One side of a control cabinet has an opening between a corner leg and a post. It needs a removable cover that lies flush with the frame.

- Opening: 275 mm wide, 499 mm high, with square tubes on all sides.
- Each upright side of the opening holds two M5 threaded inserts, 20 mm behind the outer face, 180 mm above and below mid-height. Their heads stand 1 mm proud into the opening.
- Screws go in from inside the cabinet, sideways.
- The cover must be earthed through its fixings, and stiff enough not to drum when leaned on.
- Indoor use; 20 a year.

A flat sheet would need screws through its face, but the inserts look sideways into the opening. So the cover becomes a shallow tray: 1.5 mm DC01, laser-cut, with four lips folded back by 30 mm. The lips stiffen the face and bring metal to the inserts.

The tray is 271 mm wide, 2 mm less than the space between the insert heads. A tray of the full 273 mm doesn't go in freely: the coat, some 0.1 mm a side, makes it 0.2 mm too wide, and a frame welded 1 mm narrow makes that 1.2 mm. At 271 mm, 0.8 mm of play is left even in that frame. Bought slotted shims for M5, pushed in from inside the cabinet between lips and insert heads, fill the gap before the screws are tightened, so tightening doesn't pull the sides apart. In a true frame they are stacked to 0.9 mm a side. The tray is 491 mm high, which leaves 4 mm above and below for the frame's welding errors.

Each side lip has two 6.6 mm holes, 20 mm behind the face. They give an M5 screw 0.8 mm of room all round, and 10 mm remains from the hole's centre to the lip's edge. The lips stop short of the corners, so the folds don't collide. The panel is powder coated; toothed washers under the screws bite through the coat for the earth.

The model, in build123d:

```python
"""Narrow panel."""

from build123d import *

UP = (0, 0, 1)
BOTH = (-1, 1)
CUT = Mode.SUBTRACT
CLEAR = {3: 3.4, 4: 4.5, 5: 5.5, 6: 6.6, 8: 9, 10: 11}
RIVET_NUT_HEAD = 1
SHIM_GAP = 1  # a side, for the coat and a narrow frame; slotted shims fill it at the screws
CABINET = 1370
TABLE_Z = 750
TABLE_T = 15
TUBE = 80
PAD_T = 16
FRAME_Z0, FRAME_Z1 = 60, TABLE_Z - TABLE_T - PAD_T
LEG_L = FRAME_Z1 - FRAME_Z0
BAY_W, BAY_H = CABINET - 2 * TUBE, LEG_L - 2 * TUBE
POST = 40
POST_AT = 310
NARROW_BAY = BAY_W / 2 - POST_AT - POST / 2
PANEL_T, PANEL_LIP, PANEL_GAP = 1.5, 30, 4
PANEL_SCREW_IN, PANEL_SCREW_Z = 20, (-180, 180)


def facing(point, way):
    return Plane(origin=point, z_dir=way).location


def slab(points, start, end, plane=Plane.XY, mode=Mode.ADD):
    """Extrudes an outline from start to end over the plane. A corner's third number is its radius."""
    with BuildSketch(plane.offset(start)) as sketch:
        with BuildLine():
            Polyline(*[p[:2] for p in points], close=True)
        make_face()
        for x, y, r in (p for p in points if len(p) > 2 and p[2]):
            fillet(sketch.vertices().sort_by_distance((x, y, 0))[0], r)
    extrude(sketch.sketch, amount=end - start, dir=plane.z_dir, mode=mode)


def bosses(points, way, d, length, mode=Mode.ADD):
    with Locations(*[facing(p, way) for p in points]):
        Cylinder(d / 2, abs(length), align=(Align.CENTER, Align.CENTER, Align.MIN if length > 0 else Align.MAX), mode=mode)


def holes(points, way, d, depth):
    """Holes in a face that looks that way."""
    bosses(points, way, d, -depth, CUT)


def folded(path, t, start, end, plane):
    """Sheet that lies left of the path, bent at each corner to an inside radius of one thickness."""
    ways = [(Vector(b) - Vector(a)).normalized() for a, b in zip(path, path[1:])]
    near, far = [], []
    for point, before, after in zip(path, [ways[0], *ways], [*ways, ways[-1]]):
        turn = before.cross(after).Z
        radii = (0, 0) if abs(turn) < 1e-6 else (2 * t, t) if turn > 0 else (t, 2 * t)
        other = Vector(point) + Vector(UP).cross(before + after) * (t / (1 + before.dot(after)))
        near.append((*point, radii[0]))
        far.append((other.X, other.Y, radii[1]))
    slab(near + far[::-1], start, end, plane)


def tray(width, height, t, lip):
    """A panel with its face on z = 0 and four lips folded back."""
    for span, across, plane in ((width, height, Plane.XZ), (height, width, Plane.YZ)):
        reach = across / 2 - 3 * t
        folded([(span / 2, -lip), (span / 2, 0), (-span / 2, 0), (-span / 2, -lip)], t, -reach, reach, plane)


def side_panel(bay):
    width = bay - 2 * (RIVET_NUT_HEAD + SHIM_GAP)
    tray(width, BAY_H - 2 * PANEL_GAP, PANEL_T, PANEL_LIP)
    for s in BOTH:
        holes([(s * width / 2, z, -PANEL_SCREW_IN) for z in PANEL_SCREW_Z], (s, 0, 0), CLEAR[6], PANEL_T)


with BuildPart() as panel:
    side_panel(NARROW_BAY)

result = panel.part
```
